All distances are from the centre of the eye.
- Hangs a spring can from a pin at a robot's elbow. The can swings about the pin as the arm leans.
- Spherical bearing: outer ring 42 mm across and 16 mm wide, centred on the can's axis. It needs grease.
- Can head: a flat steel disc 190 mm across, its face 100 mm below.
- Pin, inner side: 30 mm thick, with a 50 mm collar starting 22 mm from the can's axis.
- Pin, outer side: a 35 mm washer from 13 to 20 mm.
- Pull along the can: up to 11.7 kN, varying with every stroke for ten years.
- Dusty hall.
- Two per robot, 2,000 a year.

A flat block does this job. I mill it from S355, which welds readily to the can head. It is 66 mm wide, 40 mm thick and reaches from the head to 31 mm above the eye. The weld all round its foot is then about 210 mm long.

The bearing seat is 41.98 mm, 0.02 under the ring. It is bored 28 mm deep from the outer side and ends on a shoulder with a 37 mm hole, which puts the ring on the can's axis. Washer and pin each keep about 3.5 mm all round for tilt, and the collar stays 2 mm off.

The crown over the ring is 10 mm thick. Taken as a fixed beam 54 mm long, it sees about 140 MPa at 11.7 kN beside the nipple's hole, 40% of yield. That puts all the pull at mid-span, and yield says nothing about ten years of strokes. In truth the ring spreads the pull over 42 mm, which bends the middle with 33.5 Nm: 33,500 / 567 = 59 MPa. The hole's edge raises that 2.1 times, to about 124 MPa, so a stroke swings it by ±62 MPa at most. Milled S355 stands about ±130 MPa when the load comes and goes like this, so the crown lasts. The weld needs a 5 mm throat: it then sees 11,700 / (212 x 5) = 11 MPa, which a fillet weld also stands for good. A 6 mm hole through the crown takes a grease nipple and leads straight to the ring.

CAD program (FreeCAD, mm):

```python
"""Can lug."""

import math
import FreeCAD as App
import Part
from FreeCAD import Vector

HOUSED = 0.02  # interference of the bearing's outer ring in its seat
SEAT_CLEAR = 22  # how far the cutter's path reaches above a seat, to clear the block
LEAD_IN = 1
LEAD_ANGLE = 30

EYE_BEARING = (25, 42, 20)
EYE_RING = 16
CAN_TOP = 100
EYE_THICK = 40
EYE_END = 31
LUG_WIDE = 66


def rod(d, z0, z1):
    return Part.makeCylinder(d / 2, z1 - z0, Vector(0, 0, z0))


top = EYE_THICK / 2

lug = Part.makeBox(LUG_WIDE, CAN_TOP + EYE_END, EYE_THICK, Vector(-LUG_WIDE / 2, -CAN_TOP, -EYE_THICK / 2))
corners = [e for e in lug.Edges if abs(e.CenterOfMass.y - EYE_END) < 1e-6 and abs(e.CenterOfMass.z) < 1e-6]
lug = lug.makeFillet(3, corners)

seat = EYE_BEARING[1] - HOUSED
lug = lug.cut(rod(seat, top - (EYE_THICK + EYE_RING) / 2, top + SEAT_CLEAR))
flare = math.tan(math.radians(LEAD_ANGLE))
lead = Part.makeCone(seat / 2 - flare, seat / 2 + flare * LEAD_IN, LEAD_IN + 1, Vector(0, 0, top - LEAD_IN - 1))
lug = lug.cut(lead)
lug = lug.cut(rod(37, top - EYE_THICK - 0.5, top + SEAT_CLEAR))

nipple = Part.makeCylinder(3, 12, Vector(0, EYE_END, 0), Vector(0, -1, 0))
lug = lug.cut(nipple)

result = lug.removeSplitter()
Part.show(result)
```
